- Keeps gear oil away from the cables that rise through the middle of a robot's turning base.
- The datum is the lower face of the reducer's fixed output; heights go up from it.
- Held in that output: a bore of 80.1 mm, with a recess 90.5 mm across and 3 mm deep in the lower face.
- A gear hub with an 82 mm bore spins round the tube at about 700 rpm.
- A rubber lip seal for an 80 mm shaft, to DIN 3760, sits at 167 to 177 and turns round the tube by ±185°. It is pushed on from above.
- A plastic cap with a 72.2 mm spigot, 16 mm long, is pressed into the top; its flange comes to rest at 185.
- Inside passes a cable conduit 34.5 mm across.
- Oil outside, dry inside; no load beyond seal drag and the cap's press fit.
- 500 needed a year.

Seal and hub settle the outside at 80 mm, which leaves 1 mm all round to the spinning hub. The cap's spigot settles the bore at 72 mm, with 0.2 mm of interference. The 4 mm wall between them is ample, as the tube carries almost nothing.

It is turned from hollow C45 bar and bored from both ends. A 90 × 3 mm flange fills the recess and sets the height. The 0.05 mm gap round the shank takes adhesive, which holds the tube and closes that path to oil.

A lip would wear a groove in soft steel, so the top 28 mm are induction-hardened and plunge-ground. That track reaches from 157 to 185 and covers the seal with room to spare. The top edge tapers by 4.5 mm on the diameter at 20°, so the lip slides on uncut. Small chamfers break the bore's edges.

The model, in build123d:

```python
"""A1 cable tube, modelled upside down: the datum is z = 0, and a height of 185 is z = -185."""

import math
from dataclasses import dataclass
from build123d import *

X, Y, Z, ZERO = Vector(1, 0, 0), Vector(0, 1, 0), Vector(0, 0, 1), Vector(0, 0, 0)
LEAD_IN = 0.5


def facing(at, way):
    """The plane through a point that looks along way."""
    return Plane(Vector(at), x_dir=Y if abs(way.X) > 0.99 else (X - way * way.X).normalized(), z_dir=way)


def profile(plane, corners):
    """A sketch through corners (u, v), or (u, v, radius) where they are rounded."""
    with BuildSketch(plane) as sketch:
        Polygon(*[c[:2] for c in corners], align=None)
        for u, v, radius in (c for c in corners if len(c) == 3):
            fillet(sketch.vertices().sort_by_distance((u, v, 0))[0], radius)
    return sketch.sketch


PITCH = {3: 0.5, 4: 0.7, 5: 0.8, 6: 1, 8: 1.25, 10: 1.5, 12: 1.75, 16: 2, 20: 2.5}
WASHER = {8: (8.4, 16, 1.6), 10: (10.5, 20, 2), 12: (13, 24, 2.5)}  # ISO 7089: bore, outside, thickness


@dataclass(frozen=True)
class Bolts:
    count: int
    size: int
    radius: float
    grip: float  # from the screw's seat to the joint face
    length: int
    washers: bool = False  # where the seat is cast aluminium

    @property
    def thread(self):
        return self.length - self.grip - (WASHER[self.size][2] if self.washers else 0) + 2 * PITCH[self.size]


@dataclass(frozen=True)
class Reducer:
    """A cycloidal reducer. Its case's joint face is z = 0, and the carrier looks along +z."""
    rated: float
    tilting: float  # the moment that its main bearings carry in service; they bear twice that in an emergency stop
    ratio: float
    kg: float
    radius: float
    thick: float
    pilot: float
    pilot_long: float
    carrier: float
    proud: float
    case_bolts: Bolts
    carrier_bolts: Bolts
    tube: float = 0  # the cable tube of a hollow one
    bevel: float = 1  # on the pilot's end

    @property
    def face(self):
        return self.thick + self.proud

    @property
    def dowel(self):
        return 8 if self.carrier > 140 else 5

    @property
    def case_dowel(self):
        return 8 if self.pilot > 200 else 5


REDUCER = {
    "A1": Reducer(3900, 20000, 37, 88, 208, 71, 336, 30, 300, 7, Bolts(16, 16, 192, 25, 45), Bolts(12, 16, 122, 23, 45), 80),
    "A2": Reducer(8500, 15000, 249, 88, 191, 47, 320, 76, 284, 7, Bolts(28, 12, 178, 47, 70), Bolts(24, 12, 121, 26, 45), bevel=12),
    "A3": Reducer(3400, 7000, 201, 42, 150, 50, 244, 44, 220, 7, Bolts(24, 10, 138, 50, 70), Bolts(20, 10, 97, 24, 40, True)),
    "A4": Reducer(800, 3300, 59, 17.5, 98, 60, 160, 46, 144, 6, Bolts(28, 6, 91, 53, 65), Bolts(8, 12, 42, 20, 40, True), 40),
    "A5": Reducer(750, 1700, 71, 8, 90, 34, 144, 16, 124, 6, Bolts(20, 6, 82, 27, 40), Bolts(12, 8, 48, 13, 25, True), 25),
    "A6": Reducer(400, 1400, 47, 8, 80, 54, 128, 10, 112, 6, Bolts(24, 6, 73, 47, 60), Bolts(12, 6, 48, 6.5, 16), 25),
}
TUBE = {"A1": (72, 90, 3, 185), "A4": (34, 47, 3, 179), "A5": (20, 32, 3, 104), "A6": (20, 35.06, 7, 115)}
SEAL_LEAD, SEAL_SLOPE = {25: 2.5, 40: 3, 80: 4.5}, 20  # DIN 3760: a shaft's lead-in on the diameter, and its angle


def tube_section(axis):
    """A cable tube, from its flange down to the end that runs in the seal."""
    r, (bore, flange, thick, length) = REDUCER[axis].tube / 2, TUBE[axis]
    lead = SEAL_LEAD[2 * r] / 2
    return [
        (bore / 2 + LEAD_IN, -length), (r - lead, -length), (r, lead / math.tan(math.radians(SEAL_SLOPE)) - length), (r, -thick),
        (flange / 2, -thick), (flange / 2, -LEAD_IN), (flange / 2 - LEAD_IN, 0), (bore / 2 + 1, 0), (bore / 2, -1), (bore / 2, LEAD_IN - length),
    ]


corners = tube_section("A1")
at = ZERO
way = Z

plane = facing(at, way)
with BuildPart() as part:
    revolve(profile(Plane(plane.origin, x_dir=plane.x_dir, z_dir=-plane.y_dir), corners), Axis(plane.origin, way))

result = part.part
```
